Please cover the robot's nose, where the side-shift ram and its hoses lie between the front wheels. You design the top and front; flat sheets will close the two sides.

Dimensions are ahead of the steering axis and above the floor. Two chassis beams, centred 71.5 mm each side of the middle, offer seats: a level one at 408 mm height from 1,670 to 1,750, and an upright one at 2,010. Each has an M6 thread, at 1,710 ahead on top and at 245 high in front. From 1,770 forwards the beams stay at or below 310 mm, with hoses up to about 340 mm from 1,790 to 1,850, where they turn down to the ram. The hood ends at 1,650. Axle plates slide in to 150 mm from the middle on either side.

Mechanics take it off to reach the hoses. Rain and kicked stones; 200 a year.

Two seats at right angles suggest one sheet bent over both. I use 2 mm DC01, laser-cut and folded twice: level at 410 mm, then sloping down at about 28° from 1,770, then upright in front down to 228 mm. The slope passes above the hoses and sheds water forward.

The axle plates set the width. The sheet is 286 mm wide, and with a 2 mm side sheet on each edge the cover measures 290 mm. That leaves 5 mm to the axle plate at the end of its travel.

Four 9 mm holes lie over the beams' threads, two on top and two in front, so the cover comes off with four screws and needs no brackets. The usual 6.6 mm would leave an M6 screw only 0.3 mm each way, while the folds can shift a hole by about 0.5 mm and welding can shift a beam by about 1 mm, so some screws might not start. 9 mm gives 1.5 mm each way, with 18 mm washers under the heads. The sheet's rear edge stops 2 mm short of the hood, because the same shifts add up to 1.5 mm and would close a gap of 1 mm. I ask the designer of the two side sheets to end them at 1,652 too. Both folds have the same 2 mm inner radius, so one tool does them, and powder coating follows.

The part in FreeCAD (millimetres):

```python
"""Nose top."""

import math
import FreeCAD as App
import Part
from FreeCAD import Vector

NOSE_HOLE = 9  # leaves an M6 screw 1.5 each way, under an 18 mm washer
FRONT_X = 1648
NOSE_X = 2010
BEAM_Y, BEAM_T = 64, 15  # inner face, thickness
BEAM_MID = BEAM_Y + BEAM_T / 2
HOOD_T = 2
NOSE_Y, NOSE_TOP, NOSE_KNEE_X, NOSE_DROP, NOSE_LOW = 145, 410, 1770, 283, 228
NOSE_SCREW_X, NOSE_SCREW_Z = 1710, 245
X = Vector(1, 0, 0)
Z = Vector(0, 0, 1)


def polar(r, angle, about):
    return about + Vector(r * math.cos(math.radians(angle)), 0, r * math.sin(math.radians(angle)))


def bearing_of(a, b):
    return math.degrees(math.atan2(b.z - a.z, b.x - a.x))


def bore(point, way, d, depth):
    return Part.makeCylinder(d / 2, depth, point, way)


def folded(path, t, r):
    """The section of a folded sheet: its outer face follows the path, the metal lies on the left, r is the inner radius."""
    ways = [bearing_of(a, b) for a, b in zip(path, path[1:])]

    def side(off):
        start = first = polar(off, ways[0] + 90, path[0])
        edges = []
        for point, a, b in zip(path[1:], ways, ways[1:]):
            half = (b - a) % 360 / 2
            centre = polar((r + t) / math.cos(math.radians(half)), a + half + 90, point)
            arc = [polar(r + t - off, a + turn - 90, centre) for turn in (0, half, 2 * half)]
            edges.append(Part.LineSegment(start, arc[0]).toShape())
            edges.append(Part.Arc(*arc).toShape())
            start = arc[2]
        last = polar(off, ways[-1] + 90, path[-1])
        edges.append(Part.LineSegment(start, last).toShape())
        return edges, first, last

    outer, outer_first, outer_last = side(0)
    inner, inner_first, inner_last = side(t)
    far_end = Part.LineSegment(outer_last, inner_last).toShape()
    near_end = Part.LineSegment(inner_first, outer_first).toShape()
    return Part.Face(Part.Wire(outer + [far_end] + inner[::-1] + [near_end]))


NOSE_LINE = (
    Vector(NOSE_X + HOOD_T, 0, NOSE_LOW),
    Vector(NOSE_X + HOOD_T, 0, NOSE_DROP),
    Vector(NOSE_KNEE_X, 0, NOSE_TOP),
    Vector(FRONT_X + 4, 0, NOSE_TOP),  # ends 2 short of the hood
)

half_width = NOSE_Y - HOOD_T
section = folded(NOSE_LINE, HOOD_T, 2).translated(Vector(0, -half_width, 0))
top = section.extrude(Vector(0, 2 * half_width, 0))
for y in (-BEAM_MID, BEAM_MID):
    top = top.cut(bore(Vector(NOSE_SCREW_X, y, NOSE_TOP), -Z, NOSE_HOLE, HOOD_T))
    top = top.cut(bore(Vector(NOSE_X, y, NOSE_SCREW_Z), X, NOSE_HOLE, HOOD_T))

result = top
Part.show(result)
```
